The landing gear has crossbars that keep its legs from spreading. We need the fitting between a crossbar's end and the clamp on the leg: 2,000 a year.

Datum is the clamp's bolt, an M4. The clamp has two steel lugs, rounded to 10.5 mm about the bolt, and they should close to 4 mm apart. The leg's surface is 15 mm from the bolt on one side. On the other side the crossbar starts 16 mm away, a 20 mm aluminium tube whose axis passes through the middle of the bolt.

In a hard landing the bar pulls with about 100 N. The gear stands in mud, fertiliser and spray.

The lugs want a flat tongue and the bar wants a round socket. Flattening and drilling the tube's end could give the first, but would leave a slit for mud. A small moulding in PA6-GF30 gives both and shuts the tube's end.

The tongue is 4 mm thick, as the lugs ask, with a 9 mm radius round a 4.2 mm hole. That leaves 6 mm to the leg. Across the hole, (18 - 4.2) × 4 = 55 mm² carries 100 N at under 2 MPa. The socket's body begins 13.5 mm from the bolt, 3 mm clear of the lugs.

The socket is 20.3 mm in bore and 18 mm deep, which leaves room for adhesive. Over some 1,130 mm² the bond sees only 0.09 MPa. As the tube is round, the tongue can be turned to suit the leg before the glue sets. A single side core forms the socket.

CAD program (OpenSCAD, mm):

```openscad
// Bar end. An eye for the leg clamp's bolt, with a socket along x that is bonded on the crossbar.

$fn = 96;

BAR_D = 20;
BAR_TONGUE = 4;
BAR_END_FLOOR = 16;
BAR_END_MOUTH = 34;
BAR_EYE_R = 9;
TEE_WALL = 2.5;
TEE_PLAY = 0.3;

eps = 0.01;
r = BAR_D / 2 + TEE_WALL;

module socket_body() {
    rotate([0, 90, 0])
        rotate_extrude()
            polygon([
                [0, BAR_END_FLOOR - 2.5],
                [r - 1.5, BAR_END_FLOOR - 2],
                [r, BAR_END_FLOOR],
                [r, BAR_END_MOUTH],
                [0, BAR_END_MOUTH]
            ]);
}

module tongue() {
    linear_extrude(height = BAR_TONGUE, center = true) {
        circle(r = BAR_EYE_R);
        translate([0, -BAR_EYE_R])
            square([BAR_END_FLOOR, 2 * BAR_EYE_R]);
    }
}

difference() {
    union() {
        socket_body();
        tongue();
    }

    // socket for the crossbar
    translate([BAR_END_FLOOR, 0, 0])
        rotate([0, 90, 0])
            cylinder(d = BAR_D + TEE_PLAY, h = BAR_END_MOUTH - BAR_END_FLOOR + eps);

    // bolt hole
    cylinder(r = 2.1, h = BAR_TONGUE + 2 * eps, center = true);
}
```
